Please design the housing of a two-finger air gripper; we need 1,500 a year. Heights are from its base, on the cylinder's axis.

- A 25 mm piston works inside it. Its skirt starts at 9.7 when down, and the piston group reaches 26.8 when up, apart from a 16 mm rubber stop 1 mm higher. The seal is 25.6 mm across before it is squeezed.
- A 26.93 mm rear cover, 3.25 thick, rests on a 27 x 1.2 circlip whose upper face is at 3.3.
- A front cover, 20.01 mm with a 15.9 mm neck above that ends at 36.4, is pressed up to a shoulder at 32.4.
- Two fingers on bushes 13.94 long turn on 4.97 mm pins, 18 either side of the axis at 45.5. Their arms come down to 38.6. Each pin must be locked and carries up to 490 N.
- The host needs M6 threads in base, back and one narrow side, an M5 port to each chamber, and room for 4 mm round switches along the piston.

Proof pressure is 1.05 MPa. Stay within 60 x 36 mm in plan.

The switch grooves decide the process. Each needs a 3.5 mm mouth with a 4.4 mm round room behind it, and an extrusion die gives that undercut free along the whole length. So I saw 6061 extrusion, 52 x 32 mm, to 58 mm, then machine and anodise it.

The stepped bore is cut from the base in one chucking, which keeps cylinder and cover seats in line. Toward the wide faces the pressurised wall is 2.5 mm at its thinnest, beside the rear cover, and proof pressure stresses it to about 6 MPa. A 26 mm relief up to 9.6 takes the lower airway, so the 25.6 mm seal passes its edge untouched. The upper airway enters at 28, above the piston's full width.

A 14 mm slot down to 36 leaves two 9 mm cheeks for the pivot pins. Two M3 threads from each narrow side meet the nearer pin, so set screws lock it without standing out. The base's M6 threads lie on a diagonal, clear of the grooves and the lower port.

CAD program (CadQuery, mm):

```python
"""Body."""

from math import radians, tan
import cadquery as cq

PITCH = {3: 0.5, 4: 0.7, 5: 0.8, 6: 1.0}  # ISO 261 coarse threads
DRILL_POINT = 140
THREAD_CHAMFER = 0.25
LEAD_ANGLE = 20  # of the lead-ins that squeeze a seal on its way in
EDGE = 0.3
BODY_W, BODY_T, BODY_H = 52, 32, 58
BODY_EDGE = 0.5
SLOT_W, SLOT_FLOOR = 14, 36
GROOVE_D, GROOVE_DEPTH, GROOVE_MOUTH = 4.4, 4.8, 3.5  # C-slot for a 4 mm round cylinder switch
PIVOT_X, PIVOT_Z, PIVOT_D = 18, 45.5, 5
LOCK_M = 3
LOCK_Y = 11.5
MOUNT_M, MOUNT_DEPTH = 6, 10  # M6 x 1 mounting threads in three faces
SIDE_MOUNT_Y, SIDE_MOUNT_Z = 10, 21.5
BACK_MOUNT_X, BACK_MOUNT_Z = 18, 30
BASE_MOUNT_X, BASE_MOUNT_Y = 18, 9  # on a diagonal, clear of the grooves and the opening port
PORT_M, PORT_DEPTH, PORT_CHAMFER = 5, 5.5, 0.4  # M5 x 0.8 pneumatic ports, sealed on the face
PORT_Y, OPEN_PORT_Z, CLOSE_PORT_Z = 9, 8.5, 28
AIRWAY_D, AIRWAY_DEPTH = 2, 18.6  # from each port into the bore
RING_Z, RING_GROOVE_D, RING_GROOVE_W = 2.1, 28.4, 1.3  # DIN 472 edge margin and groove for a 27 mm bore
RING_LEAD = 0.6  # on the groove's unloaded edge, which the rear cover's O-ring passes
REAR_SEAT_D, REAR_SEAT_TOP = 27, 6.7
RELIEF_D, RELIEF_TOP = 26, 9.6  # the opening airway ends in here, so the piston seal passes it untouched
BORE_D, BORE_TOP = 25, 29.5
FRONT_SEAT_D, FRONT_SEAT_TOP = 20, 32.4  # takes the front cover's press fit
NECK_HOLE_D, NECK_HOLE_TOP = 16, 37  # takes its O-ring, and runs out in the cheeks
BORE_LEAD = 1
LOCK_DEPTH = BODY_W / 2 - PIVOT_X
PIVOTS = [(side * PIVOT_X, BODY_T / 2, PIVOT_Z) for side in (1, -1)]
LOCKS = {side: [(side * BODY_W / 2, y, PIVOT_Z) for y in (-LOCK_Y, LOCK_Y)] for side in (1, -1)}
PORTS = [(BODY_W / 2, PORT_Y, OPEN_PORT_Z), (BODY_W / 2, -PORT_Y, CLOSE_PORT_Z)]
SIDE_MOUNTS = [(-BODY_W / 2, side * SIDE_MOUNT_Y, SIDE_MOUNT_Z) for side in (1, -1)]
BACK_MOUNTS = [(side * BACK_MOUNT_X, BODY_T / 2, BACK_MOUNT_Z) for side in (1, -1)]
BASE_MOUNTS = [(side * BASE_MOUNT_X, -side * BASE_MOUNT_Y, 0) for side in (1, -1)]
ON_BASE = (True, True, False)


def lead(length):
    """Radial rise of a lead-in of this length."""
    return length * tan(radians(LEAD_ANGLE))


def drill_tip(d):
    return d / 2 / tan(radians(DRILL_POINT / 2))


def drill_depth(m, thread_depth):
    """A blind thread is drilled three pitches deeper than it is tapped."""
    return thread_depth + 3 * PITCH[m]


def half_section(points):
    """Section of a round piece from (radius, z) corners, to be revolved about Z."""
    return cq.Workplane("XZ").polyline(points).close()


def tapped_hole(m, depth, mouth=THREAD_CHAMFER):
    """The room of a blind tapped hole that runs from the origin toward -Z."""
    core, bottom = m - PITCH[m], drill_depth(m, depth)
    section = half_section([(0, 0), (0, -bottom - drill_tip(core)), (core / 2, -bottom), (core / 2, -depth),
                            (m / 2, -depth), (m / 2, -mouth), (m / 2 + mouth, 0)])
    return section.revolve(360, (0, 0, 0), (0, 1, 0)).val()


def mouths(points, normal):
    return [cq.Plane(origin=point, normal=normal).location for point in points]


def body_profile():
    """The extruded section, with a switch groove in each narrow side."""
    groove_x = BODY_W / 2 - GROOVE_DEPTH + GROOVE_D / 2
    grooves = (
        cq.Workplane("XY")
        .polarArray(groove_x, 0, 360, 2).circle(GROOVE_D / 2).extrude(BODY_H)
        .polarArray(BODY_W / 2, 0, 360, 2).rect(2 * (BODY_W / 2 - groove_x), GROOVE_MOUTH).extrude(BODY_H)
    )
    return (
        cq.Workplane("XY")
        .box(BODY_W, BODY_T, BODY_H, centered=ON_BASE)
        .cut(grooves)
        .edges("|Z").fillet(BODY_EDGE)
    )


def cylinder_wall():
    """(radius, z) corners of the stepped bore, from the base up into the slot."""
    rear, relief, bore, front, neck = (d / 2 for d in (REAR_SEAT_D, RELIEF_D, BORE_D, FRONT_SEAT_D, NECK_HOLE_D))
    groove_top = RING_Z + RING_GROOVE_W
    return [(rear + lead(BORE_LEAD), 0), (rear, BORE_LEAD), (rear, RING_Z),
            (rear + lead(RING_LEAD), groove_top), (rear, groove_top + RING_LEAD), (rear, REAR_SEAT_TOP),
            (relief, REAR_SEAT_TOP), (relief, RELIEF_TOP),
            (bore, RELIEF_TOP + (relief - bore) / lead(1)), (bore, BORE_TOP),
            (front + EDGE, BORE_TOP), (front, BORE_TOP + EDGE), (front, FRONT_SEAT_TOP),
            (neck + lead(BORE_LEAD), FRONT_SEAT_TOP), (neck, FRONT_SEAT_TOP + BORE_LEAD), (neck, NECK_HOLE_TOP)]


mount = tapped_hole(MOUNT_M, MOUNT_DEPTH)
port = tapped_hole(PORT_M, PORT_DEPTH, PORT_CHAMFER)
body = body_profile()

# Chamfers round both ends
envelope = cq.Workplane("XY").box(BODY_W, BODY_T, BODY_H, centered=ON_BASE).edges("#Z").chamfer(BODY_EDGE)
body = body.intersect(envelope)

# Finger slot, chamfered at the top and round both narrow sides
body = body.cut(cq.Workplane("XY", origin=(0, 0, SLOT_FLOOR)).box(BODY_W, SLOT_W, BODY_H, centered=ON_BASE))
body = body.cut(
    cq.Workplane(cq.Plane(origin=(0, 0, BODY_H), xDir=(1, 0, 0), normal=(0, 0, -1)))
    .rect(2 * BODY_W, SLOT_W + 2 * BODY_EDGE)
    .extrude(BODY_EDGE, taper=45)
)
for side in (1, -1):
    body = body.cut(
        cq.Workplane(cq.Plane(origin=(side * BODY_W / 2, 0, BODY_H), xDir=(0, 1, 0), normal=(-side, 0, 0)))
        .rect(SLOT_W + 2 * BODY_EDGE, 2 * (BODY_H - SLOT_FLOOR + BODY_EDGE))
        .extrude(BODY_EDGE, taper=45)
    )

# Cylinder bore, cover seats and ring groove
body = body.cut(
    half_section([(0, 0), *cylinder_wall(), (0, NECK_HOLE_TOP)]).revolve(360, (0, 0, 0), (0, 1, 0))
)
body = body.cut(cq.Workplane("XY", origin=(0, 0, RING_Z)).circle(RING_GROOVE_D / 2).extrude(RING_GROOVE_W))

# Pivot holes through both cheeks, and the set screws' threads into them
fronts = [(x, -y, z) for x, y, z in PIVOTS]
body = (
    body
    .pushPoints(mouths(PIVOTS, (0, 1, 0)) + mouths(fronts, (0, -1, 0)))
    .cskHole(PIVOT_D, PIVOT_D + 2 * EDGE, 90, BODY_T / 2)
    .pushPoints(mouths(LOCKS[1], (1, 0, 0)) + mouths(LOCKS[-1], (-1, 0, 0)))
    .cskHole(LOCK_M, LOCK_M + 2 * THREAD_CHAMFER, 90, LOCK_DEPTH)
)

# Mounting threads in three faces
for location in (mouths(SIDE_MOUNTS, (-1, 0, 0)) + mouths(BACK_MOUNTS, (0, 1, 0))
                 + mouths(BASE_MOUNTS, (0, 0, -1))):
    body = body.cut(cq.Workplane(obj=mount.moved(location)))

# Ports and airways
for location in mouths(PORTS, (1, 0, 0)):
    body = body.cut(cq.Workplane(obj=port.moved(location)))
body = body.pushPoints(mouths(PORTS, (1, 0, 0))).hole(AIRWAY_D, AIRWAY_DEPTH)

result = body
```
